- Retains what sits on the ends of a cart's drive shaft. One design should serve both ends; a cart has two shafts, so 120 a year are needed.
- Outer end: a roller bearing's inner ring, 60 mm bore with a 1 mm chamfer and 73 mm across its face, stands 2 mm proud of the shaft.
- Inner end: a reducer's hollow shaft, 50 mm bore and 70 mm outside, stands 4 mm proud.
- Each shaft end has one central M16 thread, 40 mm deep.
- At the outer end a closed cap leaves a space 98 mm across and 26 mm deep from the ring's face, bolt head included.
- The shaft turns at 16 rpm. The side load on the wheel reaches 3 kN, and may pull the shaft out of the bearing.
- Greasy at one end, open to shop dust at the other.

One plain disc can span both bores. At 70 mm outside it covers the hollow shaft's face fully and bears on a 4 mm wide band of the bearing ring, outside its chamfer. The 17.5 mm hole clears the M16 bolt. Since both rings stand proud, the disc clamps them and not the shaft's end.

It is laser-cut from 12 mm S235, tumbled and zinc plated. With the 10 mm bolt head it takes 22 of the 26 mm under the cap.

Under 3 kN, half the load on a 13 mm mean lever gives 20 N m on 1.26 cm³, about 15 MPa. Bolt tension matters more: by the same sum the disc yields at about 45 kN, so the bolt's tightening torque must be set below that.

CAD program (CadQuery, mm):

```python
"""End plate."""

import cadquery as cq

END_PLATE_T = 12
CLEAR = {3: 3.4, 4: 4.5, 6: 6.6, 8: 9, 10: 11, 12: 13.5, 16: 17.5}

result = cq.Workplane("XY").circle(70 / 2).circle(CLEAR[16] / 2).extrude(END_PLATE_T)
```
